- Holds a mastering gauge over a notched pin, so that a robot joint can be set to zero. Four joints have one: 800 a year.
- Fixed to a flat pad on the joint's housing, which has two M5 threads 16 mm apart. Datum: midway between them, in the pad's plane.
- The gauge screws in by an M12 x 1.5 thread, square to the pad, 35 mm from the datum and at right angles to the line of the M5 threads. Its shoulder rests on the holder's outer face.
- Gauge tip: 16 mm below that shoulder. Pin top: 7 mm below the pad's plane. The gap between them must be 1 mm. (On one joint both depths are 31 mm greater.)
- The other link turns 10 mm below the pad's plane.
- No load but the hand torque on the gauge. Dusty hall.

The gap fixes the thickness: a 16 mm nose plus 1 mm of air, less the 7 mm down to the pin, leaves 10 mm. The joint with the deeper pin gives the same figure, so one holder serves all four.

Bright flat bar of C45 comes 30 x 10 mm with parallel faces, so nothing has to be milled. It is sawn to 57 mm, drilled, tapped and blackened. That leaves 11 mm beyond each line of holes, and so 5 mm of steel outside the M12 thread.

The M5 holes are 5.1 mm, closer than usual. They leave 0.05 mm to either side of each screw. But the screws are only 8 mm from the middle and the gauge is 35 mm out, so a holder that is taken off and put back can turn until the gauge stands 0.05 x 35 / 8 = 0.22 mm to either side, and so up to 0.44 mm from where it stood before. At the shoulder, where the pin's top is 218 mm from the axis, that makes nearly 6 mm at the robot's full reach, 2850 mm from that axis. The joint keeps its zero while the holder is off; the error comes in when the joint is next set by the gauge. Whenever a joint is set with a holder that has been off since the robot's points were taught, its zero must therefore be checked at a taught point, and corrected, before the robot works again. The M12 x 1.5 thread goes right through, so the nose can reach the pin. The underside is plain and overhangs the turning link with the full 10 mm of air.

CAD program (build123d, mm):

```python
"""Gauge holder."""

import math
from collections import namedtuple
from build123d import *

HOLDER_W = 30
HOLDER_T = 10
HOLDER_REACH = 35
HOLDER_END = 11
PITCH = {3: 0.5, 4: 0.7, 5: 0.8, 6: 1, 8: 1.25, 10: 1.5, 12: 1.75, 16: 2, 20: 2.5, 24: 3}
X, Y, Z = Vector(1, 0, 0), Vector(0, 1, 0), Vector(0, 0, 1)
SIDES = (1, -1)
Drilling = namedtuple("Drilling", "at along d depth m thread pitch ream", defaults=(0, 0, 0, False))


def facing(at, way):
    """The plane through `at` that looks along `way`, with its x as near to X as it can be, or to Y if it looks nearly along X."""
    way = Vector(way).normalized()
    x_dir = X - way * way.X if abs(way.X) < 0.9 else Y - way * way.Y
    return Plane(Vector(at), x_dir=x_dir, z_dir=way)


def grid(dx, dy, x=0, y=0):
    return sorted({(x + i * dx / 2, y + j * dy / 2) for i in SIDES for j in SIDES})


def drilled(face, points, d, depth, ream=False):
    return [Drilling(face.from_local_coords(p), -face.z_dir, d, depth, ream=ream) for p in points]


def tapped(face, points, m, thread, pitch=None):
    pitch = pitch or PITCH[m]
    return [Drilling(face.from_local_coords(p), -face.z_dir, m - pitch, thread + 3 * pitch, m, thread, pitch) for p in points]


def turned(profile, at=Plane.XY):
    """A solid of revolution about the z of `at`, through (radius, z) corners."""
    corners = [p for p, q in zip(profile, profile[1:] + profile[:1]) if math.dist(p, q) > 1e-6]
    return Solid.revolve(Face(Wire.make_polygon([at.from_local_coords((r, 0, z)) for r, z in corners])), 360, Axis(at.origin, at.z_dir))


def cut(*solids):
    add(list(solids), mode=Mode.SUBTRACT)


def drill(holes):
    """Drills the piece that is being built; threads are plain, at their major diameter."""
    cut(*(turned([(0, 0), (max(h.m, h.d) / 2, 0), (max(h.m, h.d) / 2, h.thread), (h.d / 2, h.thread), (h.d / 2, h.depth), (0, h.depth + 0.3 * h.d)], facing(h.at, h.along)) for h in every(holes)))


def every(holes):
    return [h for group in holes.values() for h in group] if isinstance(holes, dict) else holes


def outline(corners, at=Plane.XY):
    """A flat face through (x, y) or (x, y, corner radius) corners."""
    face = Face(Wire.make_polygon([c[:2] for c in corners]))
    for x, y, radius in (c for c in corners if len(c) == 3):
        face = face.fillet_2d(radius, [face.vertices().sort_by_distance((x, y, 0))[0]])
    return at * (face if face.normal_at().Z > 0 else -face)


def oblong(length, width, radius, at=Plane.XY, x=0, y=0):
    return outline([(x + i * length / 2, y + j * width / 2, radius)[:3 if radius else 2] for i, j in ((-1, -1), (1, -1), (1, 1), (-1, 1))], at)


HOLDER_SCREWS = grid(HOLDER_W - 14, 0)
HOLDER_TOP = Plane.XY.offset(HOLDER_T)
HOLDER_HOLES = drilled(HOLDER_TOP, HOLDER_SCREWS, 5.1, HOLDER_T + 1) + tapped(HOLDER_TOP, [(0, HOLDER_REACH)], 12, HOLDER_T + 3, 1.5)
face = oblong(HOLDER_W, HOLDER_REACH + 2 * HOLDER_END, 0, y=HOLDER_REACH / 2)
thickness = HOLDER_T
holes = HOLDER_HOLES

with BuildPart() as plate:
    extrude(face, thickness, dir=Z)
    if holes:
        drill(holes)

result = plate.part
```
